A servo on the hand of a small robot arm closes the fingers through a pair of gears. This is the one on the servo.

Its axis points down. It meshes with a sector cut from a 20-tooth gear of module 1.25 and 20° pressure angle, 23.125 mm away and 3.6 mm wide. The servo's nylon horn has a 7.2 mm hub and two arms, 5.6 mm wide at the root and 1.5 mm thick, snipped to 7 mm from the axis. A 2 mm screw from below holds it; the head is 3.8 mm across and 1.7 mm high.

The gear is the lowest thing on the hand, so each millimetre below the horn keeps the jaws further off the bench. The fingers' undersides pass 2.5 mm above the lower face of the horn's arms. The sector's teeth reach from 1.6 mm above that face to 2 mm below it. Its pivot lies 20.85 mm behind the servo's axis and 10 mm to the left, with the horn's arms pointing fore and aft.

Stall torque is 0.18 N m, and the gear must stand it if the jaws are closed too far. We build 100 a year.

Centre distance and module leave no choice of ratio: 2 × 23.125 / 1.25 = 37 teeth, less 20, gives 17.

The gear is 4.5 mm thick. Its upper side has a pocket 1.6 mm deep that fits the snipped horn, and its top stays 0.9 mm below the fingers. Below, the screw's head is sunk 1.7 mm, so nothing hangs under the gear. Between the two, 1.2 mm of material is left for the screw to clamp. The teeth's root circle has a radius of 9.1 mm, which leaves about 1 mm outside the ends of the pocket's mouth.

At stall the tooth force is 0.18 / 0.0106 = 17 N. On 3.6 mm of shared width that bends a tooth to 17 / (3.6 × 1.25 × 0.3) = 12.6 MPa, which solid PLA carries. I print it flat in 0.1 mm layers, so each tooth lies within the layers. A backlash of 0.15 mm allows for printed flanks.

The model, in CadQuery:

```python
"""Drive gear. The origin is on its axis at the underside, 2.9 mm below the horn's arms; x points forward, y left and z up."""

import cadquery as cq
from math import acos, atan2, cos, degrees, pi, radians, sin, sqrt, tan

PLAY = 0.3  # all round the screw's head
LEAD_IN = 0.4
M2_CLEAR = 2.4
HORN_FIT = 0.15
TAPPING_HEAD = (3.8, 1.66)
HORN_HUB_D, HORN_ROOT_W, HORN_TIP_W = 7.2, 5.6, 4
HORN_REACH, TRIMMED_REACH = 16, 7
MODULE, PRESSURE_ANGLE, BACKLASH = 1.25, 20, 0.15
FINGER_TEETH, DRIVE_TEETH, DRIVEN_TEETH = 16, 17, 20
FINGER_X, FINGER_Y = 14.5, MODULE * FINGER_TEETH / 2
GEAR_X = FINGER_X + sqrt((MODULE * (DRIVE_TEETH + DRIVEN_TEETH) / 2) ** 2 - FINGER_Y**2)
MESH_ANGLE = degrees(atan2(-FINGER_Y, GEAR_X - FINGER_X))
GEAR_T, GEAR_POCKET = 4.5, 1.6
HORN_SCREW_SINK = 1.7


def polar(r, angle):
    return r * cos(radians(angle)), r * sin(radians(angle))


def gear_outline(teeth, phase):
    """Involute spur gear; one tooth points along phase."""
    pitch_r = MODULE * teeth / 2
    base_r, tip_r, root_r = pitch_r * cos(radians(PRESSURE_ANGLE)), pitch_r + MODULE, pitch_r - 1.25 * MODULE
    involute = lambda r: tan(acos(base_r / r)) - acos(base_r / r)
    half = lambda r: degrees((pi * MODULE - BACKLASH) / (4 * pitch_r) + involute(pitch_r) - involute(r))
    radii = [base_r + (tip_r - base_r) * f for f in (0, 0.12, 0.35, 0.65, 1)]
    outline = cq.Workplane("XY").moveTo(*polar(root_r, phase - half(base_r)))
    for k in range(teeth):
        mid = phase + 360 * k / teeth
        rising = [polar(r, mid - half(r)) for r in radii]
        falling = [polar(r, mid + half(r)) for r in reversed(radii)]
        outline = (
            outline.lineTo(*rising[0])
            .spline(rising[1:], includeCurrent=True)
            .lineTo(*falling[0])
            .spline(falling[1:], includeCurrent=True)
            .lineTo(*polar(root_r, mid + half(base_r)))
            .lineTo(*polar(root_r, mid + 360 / teeth - half(base_r)))
        )
    return outline.close()


def horn_outline(z, reach, grow=0.0):
    """A trimmed two-armed horn seen along its axis, or with grow the pocket for it."""
    hub_r, root_r = HORN_HUB_D / 2 + grow, HORN_ROOT_W / 2 + grow
    # the arm's side is tangent to its root and tip circles, square to this angle
    side = degrees(acos((HORN_ROOT_W - HORN_TIP_W) / 2 / (HORN_REACH - HORN_TIP_W / 2)))
    hub_x, hub_y = polar(hub_r, side - degrees(acos(root_r / hub_r)))
    end_x = reach + grow
    end_y = (root_r - end_x * cos(radians(side))) / sin(radians(side))
    return (
        cq.Workplane("XY", origin=(0, 0, z))
        .moveTo(end_x, -end_y)
        .lineTo(end_x, end_y)
        .lineTo(hub_x, hub_y)
        .threePointArc((0, hub_r), (-hub_x, hub_y))
        .lineTo(-end_x, end_y)
        .lineTo(-end_x, -end_y)
        .lineTo(-hub_x, -hub_y)
        .threePointArc((0, -hub_r), (hub_x, -hub_y))
        .close()
    )


def horn_pocket(mouth, depth, reach):
    """The pocket for a horn, with its lead-in, below the height mouth."""
    pocket = horn_outline(mouth, reach, HORN_FIT).extrude(-depth)
    lead_in = cq.Solid.makeLoft(
        [
            horn_outline(mouth, reach, HORN_FIT + LEAD_IN).val(),
            horn_outline(mouth - LEAD_IN, reach, HORN_FIT).val(),
        ]
    )
    return pocket, cq.Workplane(obj=lead_in)


pocket, lead_in = horn_pocket(GEAR_T, GEAR_POCKET, TRIMMED_REACH)

result = (
    gear_outline(DRIVE_TEETH, MESH_ANGLE + 180 + 180 / DRIVE_TEETH)
    .extrude(GEAR_T)
    .cut(pocket)
    .cut(lead_in)
    .faces("<Z")
    .workplane(origin=(0, 0, 0))
    .cboreHole(M2_CLEAR, TAPPING_HEAD[0] + 2 * PLAY, HORN_SCREW_SINK)
)
```
